- Role: the straight member between shoulder and elbow of a robot arm that carries 5 kg.
- Neighbours: two identical end flanges whose mounting faces are 281 mm apart. Each has a collar with a Ø81.5 bore, 22 mm deep, whose bottom is level with the mounting face. Each collar has one radial Ø4 hole, 15 mm from that face. Both holes lie on the same side and fix how the flanges are turned to each other.
- Inside, three loose cores of 2.2 mm run the full length.
- Peak load: 150 N·m, as bending in any direction or as torsion. Stiffness matters more than strength, because the tool must return within 0.2 mm.
- Visible, and wiped with disinfectant.
- 50 a year.

A round tube is stiff in bending and torsion alike, and hides the cores. Drawn 6061-T6 of 82 x 3 mm is bought as tube, so little is left to machine. It is faced to 281 mm, chamfered and polished. Polish alone doesn't stand the wiping, since chlorine disinfectants stain and pit bare aluminium. The tube therefore gets 10 µm of sealed clear anodising, after polishing but before the ends are turned and drilled. Adhesive holds poorly on a sealed coat, so the turned ends stay bare; the collars cover them, and adhesive must fill the 0.3 mm left open beside each collar.

Drawn tube isn't round enough for a thin bond line. Both ends are therefore turned to Ø81.4 over 22.3 mm, just past the collar, which leaves 0.05 mm all round for adhesive. Under torsion the bond sees 150,000 / 40.7 / (π x 81.4 x 22) = 0.66 MPa.

The turned end is the weakest section. With a bore of 76 mm its modulus is 12,700 mm³, so 150 N·m gives 12 MPa. Strength is ample, and the diameter is there for stiffness.

One Ø4 hole through the wall, 15 mm from each end, takes a pin that clocks the flange while the adhesive sets. When the shoulder lifts the arm, both holes lie on the bending axis, where the bending stress is close to zero. When the base swings a level arm sideways, they lie where it is highest, and a round hole triples the 12 MPa to 36 MPa at its edge. 6061-T6 yields at 240 MPa, so the holes may stay there.

The model, in build123d:

```python
"""Upper arm tube."""

from functools import cache
from math import cos, radians, sin, tan
from types import SimpleNamespace as Sizes
from build123d import *

UPPER_ARM = 425
LARGE = Sizes(
    name="Large", d=118, top=136, edge=10, rim=(126, 92), disc_d=76, neck_z=66, neck_x=72, neck_d=115, blend=7, band=11,
    socket=98, radial=(4, 10, 14), wall=4, window=(28, 84, 108), post_r=50.5, post_top=88, cap_seat=110,
    # the drive
    spigot_bore=85, seal_d=104, plate=8, out_d=85, out_screws=(4, 16, 77, 16), gear_d=110, gear=(21, 39), gear_screws=(4, 12, 102, 35), gear_start=15,
    spline_d=62, wave=(10, 22), adapter=44, hub_d=46, bearing=(25, 37, 7), ring_d=28.8, front_bearing=33, seat=48, ledge=58, can_d=92, stator_d=85,
    stack_from=47, stator_end=70, gap_d=52, rotor_bore=30, rear_bearing=76, can_end=86, brake=(70, 15, 3), standoff=(40, 22), encoder=(46, 32),
    shaft_bore=18.5, tube=(17, 15.2), tube_bearing=(23, 19, 4), tube_seal=(23, 3), board_d=88, board_bore=20, plug_r=30, lead=2.2, phase=2.2, lead_hole=6.5, rated=112, peak=150)
UPPER_LINK = Sizes(tube=(82, 3), flange_d=118, pilot=98, circle=106.5, screws=10, collar=94)
LINK_COLLAR_H = 22
TRUED = 0.6
LINK_PIN = (4, 6)
LINK_PIN_Z = 15
PLUG_PIN_Z = 11


def polar(r, angle):
    return r * cos(radians(angle)), r * sin(radians(angle))


def outline(points):
    """A face through (x, y) corners; a third number rounds a corner, or chamfers it if negative."""
    corners, edges = [], []
    for before, at, after in zip(points[-1:] + points[:-1], points, points[1:] + points[:1]):
        p, size = Vector(*at[:2]), at[2] if len(at) > 2 else 0
        a, b = (Vector(*before[:2]) - p).normalized(), (Vector(*after[:2]) - p).normalized()
        half_angle = radians(a.get_angle(b)) / 2
        back = size / tan(half_angle) if size > 0 else -size
        crown = p + (a + b).normalized() * (size / sin(half_angle) - size) if size > 0 else None
        corners.append((p + a * back, crown, p + b * back))
    for (start, crown, end), (following, _, _) in zip(corners, corners[1:] + corners[:1]):
        if (end - start).length > 1e-6:
            edges.append(Edge.make_line(start, end) if crown is None else Edge.make_three_point_arc(start, crown, end))
        if (following - end).length > 1e-6:
            edges.append(Edge.make_line(end, following))
    face = Face(Wire(edges))
    return face if face.normal_at().Z > 0 else -face


def half(points):
    """The half section (radius, z) of a turned piece."""
    return Plane.XZ * outline(points)


def bore(points):
    """Cuts a round hole of that half section at each active location, against its z."""
    add(Solid.revolve(half([(0, points[0][1]), *points]), 360, Axis.Z), mode=Mode.SUBTRACT)


def drill_point(d, depth):
    return [(d / 2, -depth), (0, -depth - d / 2 / tan(radians(59)))]


def drilled(d, depth, blind=False):
    bore([(d / 2, 0), *(drill_point(d, depth) if blind else [(d / 2, -depth), (0, -depth)])])


def facing(at, normal):
    """A place whose z points along the normal."""
    return Location(Plane(at, z_dir=normal))


def radially(d, angles, z):
    return [facing((*polar(d / 2, a), z), (*polar(1, a), 0)) for a in angles]


UPPER_TUBE_L = UPPER_ARM - 2 * LARGE.neck_x


def link_tube(link, length, plugged=False):
    """Drawn tube. Its ends are turned true, or bored for a plug, and drilled for the pins that clock them."""
    outer, inner, trued, end = link.tube[0] / 2, link.tube[0] / 2 - link.tube[1], (link.tube[0] - TRUED) / 2, LINK_COLLAR_H + 0.3
    far = [(outer, length, -0.5), (inner + TRUED / 2, length, -0.3), (inner + TRUED / 2, length - end), (inner, length - end)] if plugged else [(outer, length - end), (trued, length - end), (trued, length, -0.5), (inner, length)]
    with BuildPart() as part:
        revolve(half([(inner, 0), (trued, 0, -0.5), (trued, end), (outer, end), *far]), Axis.Z)
        with Locations(*[radially(link.tube[0], [180], z)[0] for z in (LINK_PIN_Z, length - (PLUG_PIN_Z if plugged else LINK_PIN_Z))]):
            drilled(LINK_PIN[0], LINK_PIN[1])
    return part.part


@cache
def make_upper_tube():
    """Polished, then clear anodised 10 µm and sealed, before its ends are turned and drilled."""
    return link_tube(UPPER_LINK, UPPER_TUBE_L)


result = make_upper_tube()
```
